- Fixes a glass-carrying fork straight ahead or 90° to either side. Datum: the fork's upright turning axis.
- Sits round a 64 mm barrel and on top of a 35 mm thick arm behind it, and is joined to both.
- Height free between that arm and the fork's upper plate: 16 mm.
- Locking bolt: 20 mm, in the fork, 58 mm from the axis. A 500 kg pane turned side-on and tilted loads it with up to 53 kN along its circle. The bolt's tip enters a 12 mm tie of the fork, which swings 1 mm below the level of the arm's top and comes within 40 mm of the axis.
- A 16 mm stop dowel in the fork circles at 88 mm and must be halted at 90° each way.
- An M8 x 1 proximity switch, 52 mm from the axis and 35° off the rear toward the machine's right, looks up.
- Wet site use, 60 a year.

Locking, end stops and switch all refer to the same axis, so one plate does all three. It is 15 mm S355, which leaves 1 mm under the fork. The bolt bears on 20 x 15 mm: 53,000 N gives 177 MPa.

Three holes of 20.5 mm lie at 58 mm radius, one ahead and one on each side. In front the disc ends at 78 mm. The stop dowel's inner edge runs at 80 mm, so it passes freely until it meets two ears at the sides. Their faces stand 8 mm behind the axis, half the dowel's diameter, which stops the fork at exactly 90°.

The rear reaches 52 mm back over the arm, to give a second weld besides the one round the barrel. Laser cutting sets the outline; the locking holes are drilled and the switch hole tapped.

The model, in CadQuery:

```python
"""Slew index. x runs rearward, y to the machine's right, z up from the arm's top."""

from math import cos, radians, sin
import cadquery as cq

SLIP = 0.3  # goes onto a cut hole that takes a welded round
SLEW_D = 64
SLEW_LOCK_R = 58
SLEW_STOP_R = 88
HEAD_STOP_D = 16
SLEW_INDEX_T = 15
SWITCH_M = 8
SLEW_SWITCH_R = 52
SLEW_SWITCH_AT = 35
SLEW_INDEX_REAR = 52
SLEW_PLUNGER = dict(thread=27, grip=15, height=50, pin=20, out=28, pull=28, seat=2)
LOCK_PLAY = 0.5

SLEW_SWITCH = (SLEW_SWITCH_R * cos(radians(SLEW_SWITCH_AT)), SLEW_SWITCH_R * sin(radians(SLEW_SWITCH_AT)))

ear = [(HEAD_STOP_D / 2, SLEW_STOP_R + 10), (26, SLEW_STOP_R + 10), (SLEW_INDEX_REAR, 38)]
ears = (
    cq.Workplane("XY")
    .polyline(ear + [(x, -y) for x, y in reversed(ear)])
    .close()
    .extrude(SLEW_INDEX_T)
    .edges("|Z and (not <X) and (not >X)")
    .fillet(8)
    .edges("|Z and >X")
    .fillet(10)
    .edges("|Z and <X")
    .fillet(2)
)

trim = (
    cq.Workplane("XY")
    .polyline([(-90, -90), (10, -90), (48, -35), (48, 35), (10, 90), (-90, 90)])
    .close()
    .extrude(SLEW_INDEX_T)
)

result = (
    cq.Workplane("XY")
    .circle(SLEW_LOCK_R + 20)
    .extrude(SLEW_INDEX_T)
    .intersect(trim)
    .union(ears)
    .pushPoints([(0, 0)])
    .circle((SLEW_D + SLIP) / 2)
    .cutBlind(SLEW_INDEX_T)
    .pushPoints([(-SLEW_LOCK_R, 0), (0, SLEW_LOCK_R), (0, -SLEW_LOCK_R)])
    .circle((SLEW_PLUNGER["pin"] + LOCK_PLAY) / 2)
    .cutBlind(SLEW_INDEX_T)
    .pushPoints([SLEW_SWITCH])
    .circle(SWITCH_M / 2)
    .cutBlind(SLEW_INDEX_T)
)
```
